A piston pulls this part down 11 mm with 18.6 kN, and it must draw three chuck jaws inward by 2.5 mm and push them out again, a million times or more, greased but with some coolant about. Heights are from the jaws' soles, with the part up: it slides in an 80 mm bore between a cover at +26 mm and a rod wiper at −7 mm, passes a 32 mm bore below, and ends at −33 mm on the piston, which has three M8 screws at 8 mm radius. The jaws, at 90°, 210° and 330°, reach in with T-heads that stand from the soles up to +25.7 mm, 25 mm wide and 8.45 mm deep on 9 mm necks with 3 mm root radii, leaning 13° toward the axis as they rise, inner faces 17.5 mm from the axis at sole level and jaw fronts 19 mm behind those; each carries 19.2 kN. Three M5 screws stand at 36 mm radius midway between jaws. Yearly need: 1,200.

Sliding under 19.2 kN per groove calls for a hard skin, and a million pulls call for a tough core. 16MnCr5 is turned, grooved on an angle plate, case-hardened and ground.

The head is 19 mm high. Up, it clears the cover by 1 mm; down, it still holds 14 mm of each T-head. The T-grooves lean 13° and are 30 mm wide and 8.5 mm deep. Their 3 mm root radii then start where the flat of the 25 mm heads ends. The 14 mm opening clears the radii on the jaw's neck in the same way.

Lips 10 mm thick carry the pull and leave 0.5 mm to the jaw's front. At the top, where the grooves come closest, at least 5 mm of steel stays between them.

Three 7 mm notches let the M5 screws pass. The rod is one piece with the head, has a grinding undercut below it, and takes three M8 threads in its end.

CAD program (FreeCAD, mm):

```python
"""Wedge plunger; z = 0 is the underside of its head, 6 over the jaws' soles when the part is up."""

from math import cos, radians, sin, tan
import FreeCAD as App
import Part
from FreeCAD import Vector

PLAY = 0.05                  # close slides and pilots; it comes off the inner piece
LEAD = 0.5                   # lead-in and edge chamfers
DRILL_POINT = 140
M8 = (8, 1.25, 6.8)
JAW_ANGLES = (330, 210, 90)
WEDGE_ANGLE = 13
FLANGE_T = 22
WAY_Z = 59
BORE_H = 34
ROD_D = 32
WEDGE_D = 80
PISTON_T = 16
HUB_H = 1
SOCKET_H = 8
ROD_SCREW_R = 8
ROD_THREAD = 13
ROD_DRILL = 17
WEDGE_H, WEDGE_Z = 19, 6                     # the head, and its height over the jaws' soles when open; shut, it stays 2 over the rod wiper
GROOVE_X = 17.5                              # the floor of a T-groove, level with the soles
GROOVE_W, GROOVE_T, GROOVE_NECK, LIP_T = 30, 8.5, 14, 10
ROOT_R = 3                                   # all roots of the T-grooves and T-heads: under 600 MPa at full pull
NOTCH_W, NOTCH_R = 7, 32.5                   # the cover's screws pass here
ROD_RELIEF_D, ROD_RELIEF_W, ROD_RELIEF_R = 31.4, 2, 0.8   # grinding undercut, DIN 509 form E
ROD_LEAD = (0.8, 2.2)
WAY_FLOOR_Z = FLANGE_T + WAY_Z
PISTON_Z = FLANGE_T + BORE_H - HUB_H - PISTON_T
HUB_TOP = PISTON_T + HUB_H
ROD_L = WAY_FLOOR_Z + WEDGE_Z - (PISTON_Z + HUB_TOP - SOCKET_H)
BETWEEN_JAWS = [(a + 60) % 360 for a in JAW_ANGLES]


def polar(r, angle):
    return r * cos(radians(angle)), r * sin(radians(angle))


def incline(n, z):
    """x at height z over the soles of the wedge face that lies n outside the groove's floor."""
    return GROOVE_X + n / cos(radians(WEDGE_ANGLE)) - z * tan(radians(WEDGE_ANGLE))


def across_groove(z, origin_z=0):
    """The place on a groove's floor at height z over the soles: its x is square to the floor, and its z runs up the groove."""
    return App.Placement(Vector(incline(0, z), 0, z - origin_z), App.Rotation(Vector(0, 1, 0), -WEDGE_ANGLE))


def turned(profile):
    """A solid of revolution about z from (radius, z) corners."""
    points = [Vector(x, 0, z) for x, z in profile]
    face = Part.Face(Part.makePolygon(points + points[:1]))
    return face.revolve(Vector(0, 0, 0), Vector(0, 0, 1), 360)


def drilled(d, depth, lead=0, wide_d=None, wide_depth=0):
    """A hole from z = 0 down, with its lead-in, its tapped or reamed length and the drill's point."""
    mouth = (wide_d or d) / 2
    wall = [(mouth + lead, 0), (mouth, -lead)] if lead else [(mouth, 0)]
    if wide_d:
        wall += [(mouth, -wide_depth), (d / 2, -wide_depth)]
    return turned([(0, 0), *wall, (d / 2, -depth), (0, -depth - d / 2 / tan(radians(DRILL_POINT / 2)))])


def tapped(size, thread_depth, drill_depth, lead=LEAD):
    return drilled(size[2], drill_depth, lead, size[0], thread_depth)


r, rod, relief = (WEDGE_D - PLAY) / 2, (ROD_D - PLAY) / 2, ROD_RELIEF_D / 2
neck, lip = GROOVE_NECK / 2, GROOVE_T + LIP_T
wedge = turned([(0, -ROD_L), (rod - ROD_LEAD[0], -ROD_L), (rod, ROD_LEAD[1] - ROD_L), (rod, -ROD_RELIEF_W), (relief, -ROD_RELIEF_W / 2), (relief, 0),
                (r - LEAD, 0), (r, LEAD), (r, WEDGE_H - LEAD), (r - LEAD, WEDGE_H), (0, WEDGE_H)])
relief_root = [e for e in wedge.Edges if isinstance(e.Curve, Part.Circle)
               and abs(e.Curve.Radius - relief) < 1e-5 and abs(e.Curve.Center.z) < 1e-5]
wedge = wedge.makeFillet(ROD_RELIEF_R, relief_root)

# Three T-grooves that lean toward the axis as they rise, each behind a flat
side = [(0, GROOVE_W / 2), (GROOVE_T, GROOVE_W / 2),
        (GROOVE_T, neck + LEAD), (GROOVE_T + LEAD, neck), (lip - LEAD, neck), (lip, neck + LEAD), (lip, r), (r, r)]
points = [Vector(n, y, -2 * WEDGE_H) for n, y in [(n, -y) for n, y in side] + side[::-1]]
groove = Part.Face(Part.makePolygon(points + points[:1])).extrude(Vector(0, 0, 4 * WEDGE_H))
roots = [e for e in groove.Edges
         if abs(abs(e.CenterOfMass.y) - GROOVE_W / 2) < 1e-5 and abs(e.CenterOfMass.z) < 1e-5]
groove = groove.makeFillet(ROOT_R, roots)
groove = groove.transformed(across_groove(WEDGE_Z, WEDGE_Z).toMatrix())
for angle in JAW_ANGLES:
    wedge = wedge.cut(groove.rotated(Vector(0, 0, 0), Vector(0, 0, 1), angle))

half = NOTCH_W / 2
start, end = NOTCH_R + half, NOTCH_R + 4 * NOTCH_W
arc = Part.Arc(Vector(start, half, 0), Vector(NOTCH_R, 0, 0), Vector(start, -half, 0)).toShape()
sides = Part.makePolygon([Vector(start, -half, 0), Vector(end, -half, 0), Vector(end, half, 0), Vector(start, half, 0)])
notch = Part.Face(Part.Wire([arc, *sides.Edges])).extrude(Vector(0, 0, WEDGE_H))
for a in BETWEEN_JAWS:
    wedge = wedge.cut(notch.rotated(Vector(0, 0, 0), Vector(0, 0, 1), a))

screw_hole = tapped(M8, ROD_THREAD, ROD_DRILL)
for a in BETWEEN_JAWS:
    place = App.Placement(Vector(*polar(ROD_SCREW_R, a), -ROD_L), App.Rotation(Vector(1, 0, 0), 180))
    wedge = wedge.cut(screw_hole.transformed(place.toMatrix()))

result = wedge.removeSplitter()
Part.show(result)
```
